The mains switch and a serial socket sit low on the front of a rented benchtop machine, where boxes and knees hit them. House them so that neither stands proud of the front.

The front skin is 1.5 mm steel with an opening 91 mm wide, which runs from the skin's lower edge up to its slope. Measure from the opening's left edge and the skin's lower edge. The skin stands upright to 26.5 mm, then slopes back at 51 degrees to the horizontal; the slope's underside starts at 26.5 mm, at the upright's outer face. The snap-in rocker switch needs a hole 19.2 × 13 mm at (68, 13) and stands 5.5 mm high. The nine-pin socket's body is 19.3 × 10.7 mm, at (24, 13), with M3 screws 25 mm apart, and stands 6 mm high. The front's earth wire also needs a 4 mm stud here, at (46, 33). The piece becomes part of the skin for good. Thumbs press with 50 N. Volume is 300 a year.

I set both fittings back in a shallow pocket. A 12 mm depth hides the 6 mm socket and the switch with at least 6 mm to spare.

The piece is 1.5 mm DC01 steel, laser cut and folded into a U, 91 mm wide inside and 28 mm high. The side walls start behind the skin and are welded to it, then everything is powder coated together. The earth stud and a 12 mm spot round it, on the back, are masked: paint there would insulate the earth wire. The same steel as the skin makes the weld simple, and at 300 a year a laser needs no tool of its own.

The back wall carries the cut-outs: 19.2 × 13 mm for the rocker, and 20 × 11.6 mm for the socket. One slot, 3.4 mm high, crosses the socket's hole and takes both M3 screws.

Above the U a tab continues the back wall from 28 to 40 mm. It closes most of the gap under the sloping skin, and gives the earth stud its place at 33 mm, out of the user's reach.

The model, in CadQuery:

```python
"""Switch recess. The opening's left edge is at x = -246; y runs inward from the skin's outer face, z up from its lower edge."""

import cadquery as cq

SHEET, BEND_R = 1.5, 1.5  # thickness, inside bend radius
CLEAR = {3: 3.4, 4: 4.5, 5: 5.5, 6: 6.6, 8: 9.0}  # ISO 273 medium
RECESS_X, RECESS_DEEP, RECESS_UP = (-246, -155), 12, 13
SERIAL_X, ROCKER_X, SERIAL_SCREWS = -222, -178, (-12.5, 12.5)
EARTH_STUD = 4
FRONT_EARTH = (-200, 33)


def block(x, y, z):
    """A box between pairs of coordinates."""
    size = [b - a for a, b in (x, y, z)]
    return cq.Workplane("XY", origin=(x[0], y[0], z[0])).box(*size, centered=False)


left, right = RECESS_X
outside = (
    block((left - SHEET, right + SHEET), (SHEET, RECESS_DEEP + SHEET), (0, 28))
    .edges("|Z and >Y")
    .fillet(BEND_R + SHEET)
)
inside = block((left, right), (SHEET, RECESS_DEEP), (0, 28)).edges("|Z and >Y").fillet(BEND_R)
part = outside.cut(inside).union(
    block((left + 4, right - 4), (RECESS_DEEP, RECESS_DEEP + SHEET), (28, 40))
)

front = cq.Workplane("XZ", origin=(0, RECESS_DEEP, 0))
rocker = front.center(ROCKER_X, RECESS_UP).rect(19.2, 13).extrude(-SHEET)
# D-sub shell E, IEC 60807: its body is 19.3 x 10.7
serial = front.center(SERIAL_X, RECESS_UP).rect(20, 11.6).extrude(-SHEET).edges("|Y").fillet(2)
screws = (
    front.center(SERIAL_X, RECESS_UP)
    .slot2D(SERIAL_SCREWS[1] - SERIAL_SCREWS[0] + CLEAR[3], CLEAR[3])
    .extrude(-SHEET)
)
earth = front.center(*FRONT_EARTH).circle(EARTH_STUD / 2).extrude(-SHEET)

result = part.cut(rocker).cut(serial.union(screws)).cut(earth)
```
